This part forms half of the closed magnetic loop in a 20 kHz power transformer. It meets an identical part at a flat joint plane, the datum, and any two must pair.

- Two legs rise to the joint plane, centred 45 mm either side of the midline. Each enters a loose bobbin's bore of 32 mm (across the pair) x 42 mm, shared with the opposite leg.
- The coils reach 47.5 mm behind the joint plane; leads need a few millimetres more. Windings fill 50 mm between the legs.
- Peak flux is 0.241 mWb, averaging at most 0.26 T over any section, at up to 100 °C.
- Air in each joint: 10 µm at most on average. Relative permeability: at least 1,600.
- A steel band round the outside presses the pair shut with 500 N.
- One side lies on a cold plate.
- Length: up to 100 mm.
- 20,000 a year.

The flux needs at least 0.241 mWb / 0.26 T = 927 mm² all round, in a material that loses little at 20 kHz. Manganese-zinc power ferrite suits, with a permeability of about 2,300.

Legs of 30 x 40 mm run at 0.20 T. If fired sizes stray by 2%, a large part facing a small one spans 61.2 − 29.4 = 31.8 mm, which still enters the 32 mm bore. The 27 mm back runs at 0.22 T. The window is 55 mm deep, 7.5 mm beyond the coil, so the part is 82 mm long.

A die pays at this volume. The part is pressed lying flat, so one outline runs through the 40 mm thickness, and is then fired. The broad faces are ground for the cold plate. Both leg ends are ground in one pass, so they share a plane.

A 2 mm flat fill relieves the window corners. A 1.5 mm chamfer protects the back's corners where the band turns.

The part in OpenSCAD (millimetres):

```openscad
// Core half. Lies on its broad face, back toward +x. The leg ends, the magnetic joint, are ground in the plane x = 0.

$fn = 96;

WIDTH = 120;         // over both legs
LENGTH = 82;         // of one half, from its leg ends to the outside of its back
THICKNESS = 40;
LEG = 30;            // U120 legs: 30 x 40 at 90 centres, for bobbins of 32 x 42 bore
BACK = 27;
OUTER_CORNER = 1.5;  // chamfer on the two corners of the back
INNER_CORNER = 2;    // flat fill in the two corners of the window
WINDOW_WIDTH = WIDTH - 2 * LEG;
WINDOW_DEPTH = LENGTH - BACK;
eps = 0.01;

// Rectangle from x = start to x = length, centred on y, with its two corners at +x chamfered.
module chamfered_end(length, width, corner, start = 0) {
    polygon([
        [start, -width / 2],
        [length - corner, -width / 2],
        [length, -width / 2 + corner],
        [length, width / 2 - corner],
        [length - corner, width / 2],
        [start, width / 2]
    ]);
}

module outline() {
    difference() {
        chamfered_end(LENGTH, WIDTH, OUTER_CORNER);
        chamfered_end(WINDOW_DEPTH, WINDOW_WIDTH, INNER_CORNER, start = -eps);
    }
}

// One outline through the thickness, with square edges; the builder's bobbin keeps the wire off them.
linear_extrude(height = THICKNESS)
    outline();
```
